A steel tube, 40 mm outside and 36 mm inside, is the neck of a robot. This part ends it at the bottom and bolts it to a 4 mm steel plate with a 34 mm cable hole. M5 × 10 screws come up through that plate, in four holes on a 29 mm radius at 0, 90, 180 and 270°; nothing above can be reached with a spanner. On the same radius, at 45° to these, four screws with 7 mm heads hold the head further up and are turned from below, past the tube. A cover with a 74.8 mm bore is slipped over the neck from this end. A push on the head brings 100 N, 277 mm above the plate. One per robot, 200 a year.

The cover's bore sets the outside: a disc of 74 mm passes with 0.4 mm all round. The bore is 34 mm, like the plate's hole, and leaves a ledge under the tube's 36 mm bore.

Since no nut can be held from above, the disc itself is threaded, M5 in four places. The screws stand 6 mm out of the plate, so the disc is 6 mm thick and uses all of that. The push gives 28 N m, and the farthest screw then pulls with about 260 N, which is little for M5.

Four 8 mm holes between the threads let a driver, and the 7 mm screw heads, pass to the head's fixing. They start 5 mm outside the tube, which leaves room for the weld.

It is laser-cut from S235 and welded to the tube. Only then is it drilled and tapped, so the heat can't spoil the threads, and powder coated with the four threads plugged, since powder in them would stop the screws.

The model, in CadQuery:

```python
"""Neck foot."""

import math
import cadquery as cq


def polar(radius, angle):
    return (radius * math.cos(math.radians(angle)), radius * math.sin(math.radians(angle)))


FLANGE_D = 74
NECK_FOOT_T = 6
FLANGE_R = 29
NECK_WAY = 34
DRIVER_WAY = 8
NECK_BOLTS = [polar(FLANGE_R, a) for a in (0, 90, 180, 270)]
HEAD_BOLTS = [polar(FLANGE_R, a) for a in (45, 135, 225, 315)]


def ring(bore, diameter, width):
    return cq.Workplane("XY").circle(diameter / 2).circle(bore / 2).extrude(width)


flange = ring(NECK_WAY, FLANGE_D, NECK_FOOT_T)
for points, diameter in ((NECK_BOLTS, 5), (HEAD_BOLTS, DRIVER_WAY)):
    holes = cq.Workplane("XY").pushPoints(points).circle(diameter / 2).extrude(NECK_FOOT_T)
    flange = flange.cut(holes)

result = flange
```
